To lock a busway switch off, a padlock with a 6 to 8 mm shackle ties its rocking handle to this fixed bracket on the outside of the end wall. Take the hub axis and the wall's outer face as datum, with the handle at off: its 9 mm padlock eye lies 22 mm along the handle towards the front eye, 14 mm to the lower side and 21 mm out, in a part of the handle that slopes at 52 degrees to the wall. The hub is 36 mm across, and further out the handle's arm passes 32.5 mm from the wall. At off the handle dips 40 degrees towards the front, and from 34 mm in front of the axis the cover's side stands 11.5 mm out from the wall. Someone may still pull the locked handle with 150 N at 86.5 mm from the axis. Indoor use; 2,000 are needed a year.

A padlock only works here if two eyes face each other at off, so the handle's sloping part sets the bracket's shape. Its ear rises at 60 degrees, about 8 degrees steeper than that slope, and puts a 9 mm eye about 12 mm behind the handle's. The shackle passes almost square through both, and an 8 mm one has 1 mm to spare.

A pull on the locked handle loads the shackle with 150 N × 86.5 mm / 26 mm = 500 N. Most of it acts along the ear's width, where the sheet is stiff. I chose 2 mm DC01, laser-cut and folded once, which needs no tooling at 2,000 a year and welds readily to the wall. It is coated after welding.

The base is cut away on a 19 mm radius round the hub, 1 mm clear of it. The ear's tip stands about 24 mm from the wall, so the handle's arm passes over it. The ear also has a 7 mm hole at its upper end. That end is stepped to pass over the cover's side, 1.9 mm clear of it.

The part in build123d (millimetres):

```python
"""Lock bracket. Its ear lies close under the handle's jog. A padlock through the lower eyes of both holds the switch off."""

from math import cos, radians, sin, tan
from build123d import *

def polar(r, angle):
    return r * cos(radians(angle)), r * sin(radians(angle))


LEAF_T = 2
LOCK_EYE = 9
LOCK_OFFSET = 14
EAR_ROOT = 23.5
EAR_SLOPE = 60
HUB_D = 36


def bent(points, t, r=None):
    """The section of a bent sheet, from its centre line and inside radii."""
    at, *corners = map(Vector, points)
    radii = r if isinstance(r, list) else [r or t] * len(corners)
    with BuildSketch() as s:
        with BuildLine():
            for corner, after, inside in zip(corners, corners[1:], radii):
                into, out = (corner - at).normalized(), (after - corner).normalized()
                setback = (inside + t / 2) * tan(radians(into.get_angle(out)) / 2)
                flat = Line(at, corner - into * setback)
                at = corner + out * setback
                TangentArc(flat @ 1, at, tangent=into)
            Line(at, corners[-1])
        trace(line_width=t)
    return s.sketch


low, high, knee = -28, 12, Vector(EAR_ROOT + LEAF_T / 2 / tan(radians(EAR_SLOPE)), LEAF_T / 2)
line, ear_plane = [(0, knee.Y), knee, knee + polar(8, EAR_SLOPE)], Plane.XY.rotated((0, -EAR_SLOPE, 0))
with BuildPart() as p:
    with BuildSketch(Plane.XZ.offset(-high)):
        add(bent(line, LEAF_T))
    extrude(amount=high - low)
    with BuildSketch(Plane((EAR_ROOT, 0, 0), ear_plane.x_dir, ear_plane.z_dir)) as ear:
        Polygon((8, low), (24.5, low), (27.5, 20), (22.5, 29), (16, 29), (16, high), (8, high))
        fillet(ear.vertices().filter_by_position(Axis.X, 10, 30), 1.5)
        for at, d in (((16.5, -LOCK_OFFSET), LOCK_EYE), ((21.5, LOCK_OFFSET + 3), 7)):
            with Locations(at):
                Circle(d / 2, mode=Mode.SUBTRACT)
    extrude(amount=LEAF_T / 2, both=True)
    Hole(HUB_D / 2 + 1)

result = p.part
```
